- Carries one ring of magnets in a servo motor's rotor and leads their flux. Two sit end to end on the shaft and fill 30 mm.
- Shaft: 11.97 mm seat, bonded; one key, 4 mm wide, reaches 10 mm into each core and stands 1.5 mm above the seat.
- Magnets: eight to a ring, 15 mm long, 40° of arc, inner radius 10.43 mm with glue beneath, 0.75 mm thick at their edges. A wrap goes tightly over them.
- The second ring must stand 7.5° round from the first, to cancel cogging.
- 8000 rpm, 1.33 N·m peak from the pair, about 120 °C.
- Yearly need: 24,000.

The section is the same from end to end, and 24,000 a year suits pressing and sintering. Steel powder carries the magnets' flux, and ribs and keyway come straight from the die. Only the bore is ground, to 12 mm, which leaves 0.03 mm for the compound.

Eight ribs place the magnets. Between two 40° magnets there is 5°, or 0.9 mm, so a rib is 0.8 mm wide. It stands 0.5 mm high, below the magnets' 0.75 mm edges, and so never touches the wrap.

The ribs are set 3.75° off symmetry about the keyway. Turning the second core end for end puts its ribs 3.75° the other way, which gives the 7.5° with one press tool and one straight key.

The keyway is 1.8 mm deep for a key that stands 1.5 mm high, and leaves at least 2.3 mm of steel outside it. The bore's chamfers end in a 0.1 mm flat, because a punch with a feather edge would chip.

The part in FreeCAD (millimetres):

```python
"""Rotor core."""

import FreeCAD as App
import Part
from FreeCAD import Vector

POLES, STAGGER = 8, 7.5
CORE_D, CORE_BORE, CORE_L = 20.8, 12, 15
CORE_RIB_W, CORE_RIB_H, CORE_CHAMFER = 0.8, 0.5, 0.3
CORE_KEY = (4, 20)
CORE_KEYWAY = 1.8
KEYWAY_PLAY = 0.1  # in the sintered pieces; the retaining compound fills it

Z = Vector(0, 0, 1)


def rounded_box(width, depth, radius, corner):
    """A box as long as the core, with its upright edges filleted."""
    box = Part.makeBox(width, depth, CORE_L, corner)
    upright = [e for e in box.Edges if e.BoundBox.ZLength > CORE_L / 2]
    return box.makeFillet(radius, upright)


def core_body():
    """The ribs stand half the stagger off the keyway, so that a core turned end for end gives the second ring its angle."""
    rib = rounded_box(2 * CORE_RIB_H, CORE_RIB_W, 0.3, Vector(CORE_D / 2 - CORE_RIB_H, -CORE_RIB_W / 2, 0))
    ribs = [rib.rotated(Vector(), Z, i * 360 / POLES) for i in range(POLES)]
    body = Part.makeCylinder(CORE_D / 2, CORE_L).multiFuse(ribs).removeSplitter()
    return body.rotated(Vector(), Z, 180 / POLES + STAGGER / 2)


def bore_lead_ins(bore, length):
    """The chamfer at each end of a sintered bore, which ends in a small flat for the punch."""
    r, c = bore / 2 + 0.1, CORE_CHAMFER
    return [Part.makeCone(r + c, r, c), Part.makeCone(r, r + c, c, Vector(0, 0, length - c))]


bore = Part.makeCylinder(CORE_BORE / 2, CORE_L).multiFuse(bore_lead_ins(CORE_BORE, CORE_L))
bore = bore.rotated(Vector(), Z, 90)  # the seam falls in the keyway

key_w = CORE_KEY[0] + KEYWAY_PLAY
keyway = rounded_box(key_w, CORE_BORE / 2 + CORE_KEYWAY, 0.15, Vector(-key_w / 2, 0, 0))

core = core_body().cut(bore).cut(keyway)

result = core
Part.show(result)
```
